An electrode that steers electrons must point at a small hole in an ion trap's end cap without touching the cap. The centring ring does this.

Datum: the electrode's flat roof, z = 0.
1. Electrode: roof 17.5 mm across, with a 6 mm tube rising 5.9 mm on the axis. It switches between -150 and +150 V.
2. End cap, near earth: a 90° conical recess coming down over the electrode, of radius 10.6 mm at z = 0, narrowing upward.
3. A spring pushes the electrode and this ring up into the cone with 8 N.
4. Gas from the tip of the cone must escape past the ring and down outside the electrode.
5. High vacuum, baked at 250 °C.
6. 300 a year.

The cone can do the centring if the ring has a matching edge. The ring is 19 mm across and 2.6 mm high, with a 1.5 mm chamfer at 45° on its top edge. That chamfer meets the cone from z = 1.1 to 2.6, and the 8 N spring keeps it there. A 6.1 mm bore holds the tube within 0.05 mm.

Alumina insulates the 150 V and stands the bake. It is pressed, fired and ground, and the 8 N only compresses it.

A full ring would shut the tip of the cone off from the pumped side. Three round notches of 6 mm, centred on the rim, let gas through. They reach in to a radius of 6.5 mm, so they open beyond the edge of the electrode's roof. About 70 % of the conical seat is left, in three equal lands.

The part in build123d (millimetres):

```python
"""Centring ring."""

from build123d import *

FLANGE_T = 16.5
PEDESTAL_H = 0.8
SEAT_DEPTH = 4
CONE_D = 44
BUSH_H = 6
BUSH_SEAT_DEPTH = 4
PIN_OUT = 20
DISC_T = 2.5
FOIL_T = 0.2  # contact ring under the electrode's spring
COLLAR_H = 5.5
WAVE_H = 1.4
GATE_CUP_H = 10.8
GATE_SKIRT = 3
CENTRING_D, CENTRING_BORE, CENTRING_CONE = 19, 6.1, 1.5
BYPASSES, BYPASS_D = 3, 6  # notches that let the trap's gas pass outside the electrode
FACE_Z = PIN_OUT + FLANGE_T
PEDESTAL_Z = FACE_Z + PEDESTAL_H
STACK_Z = PEDESTAL_Z + BUSH_H - BUSH_SEAT_DEPTH
DISC_Z = PEDESTAL_Z - SEAT_DEPTH
CONDUCTOR_Z = DISC_Z + DISC_T + COLLAR_H
GATE_Z = CONDUCTOR_Z + FOIL_T + WAVE_H - GATE_SKIRT
CENTRING_Z = GATE_Z + GATE_CUP_H
CENTRING_H = STACK_Z + (CONE_D - CENTRING_D) / 2 + CENTRING_CONE - CENTRING_Z
ON_BASE = (Align.CENTER, Align.CENTER, Align.MIN)

with BuildPart() as ring:
    Cylinder(CENTRING_D / 2, CENTRING_H, align=ON_BASE)
    chamfer(ring.edges().sort_by(Axis.Z)[-1], CENTRING_CONE)
    Hole(CENTRING_BORE / 2)
    with PolarLocations(CENTRING_D / 2, BYPASSES):
        Hole(BYPASS_D / 2)

result = ring.part
```
